In each fork of a pallet truck a long rod pushes on a swinging roller arm, and this is the rod's end at the arm. The datum is the axis of the joint's 20 mm pin, with the rod running off to the left. The pin turns in a dry bush, 23 mm outside and 25 mm long. An M16 adjusting stud with a left-hand thread enters 27 mm deep, its mouth 65 mm from the pin, and a jam nut 24 mm across flats bears there. The arm's sides leave 33 mm between them. The arm's own 20 mm pivot pin crosses that space: it starts 15 mm right of and 27 mm below the datum, and swings under it to 16 mm left and 26 mm below. The underside of the fork's deck is 21 mm above the datum at the start, and only 17 mm in the middle of the swing. The rod pushes with 20.5 kN in normal lifts and 29 kN at relief pressure; only the arm's weight ever pulls. Floor dust reaches the joint. Build rate: 400 a year.

A short block of 25 mm S355 plate does the job. It is laser-cut, then drilled and reamed for the bush and tapped left-handed from its end. The plate is as thick as the bush is long and leaves 4 mm to each side of the arm.

The pivot pin limits the height. At the end of its swing its top lies about 16 mm below the joint, so the bar is 28 mm high, 14 each way, and passes with about 2 mm.

Round the bush the eye has a radius of 15 mm, which passes under the deck with about 2 mm and leaves a wall of 3.5 mm. That wall is enough because the load is a push and goes straight from the pin into the bar. At the thread the section is 25 × 28 − 201 = 499 mm², so 29 kN gives 58 MPa, of the 345 at which S355 yields in this thickness. The thread is cut 33 mm deep for 27 mm of stud, which leaves room for adjustment.

The model, in build123d:

```python
"""Rod eye. The push rod's end at the roller arm, where the adjusting stud is hardly bent; its thread is left-handed."""

from build123d import *

WEB_T = 25
PITCH = {3: 0.5, 4: 0.7, 5: 0.8, 6: 1, 8: 1.25, 10: 1.5, 12: 1.75, 16: 2}
PIN_D = 20
BUSH = {20: (23, 25), 30: (34, 30)}  # wrapped bushes: bore, outside, length
ARM_EYE_R = 15
ROD_H = 28
ROD_EYE_L = 65
STUD_D = 16
STUD_IN = 27
LEFT = (-1, 0, 0)


def holes(d, *points):
    """Round holes in the open sketch."""
    with Locations(*points):
        Circle(d / 2, mode=Mode.SUBTRACT)


def pointing(way, *points):
    """Places whose z axis points that way."""
    return [Plane(p, z_dir=way).location for p in points]


def bores(d, depth, places, point=False):
    """Holes in the open part, each going in against its place's z axis; with the drill's point if they are blind."""
    with Locations(*places):
        Cylinder(d / 2, depth, align=(Align.CENTER, Align.CENTER, Align.MAX), mode=Mode.SUBTRACT)
        if point:
            with Locations((0, 0, -depth)):
                Cone(0, d / 2, 0.3 * d, align=(Align.CENTER, Align.CENTER, Align.MAX), mode=Mode.SUBTRACT)


def tapped(d, depth, places):
    """Blind threads, drilled three pitches deeper."""
    bores(d, depth, places)
    bores(round(d - PITCH[d], 1), depth + 3 * PITCH[d], places, point=True)


with BuildPart() as eye:
    with BuildSketch():
        Rectangle(ROD_EYE_L, ROD_H, align=(Align.MAX, Align.CENTER))
        Circle(ARM_EYE_R)
        holes(BUSH[PIN_D][0], (0, 0))
    extrude(amount=WEB_T)
    tapped(STUD_D, STUD_IN + 6, pointing(LEFT, (-ROD_EYE_L, 0, WEB_T / 2)))

result = eye.part
```
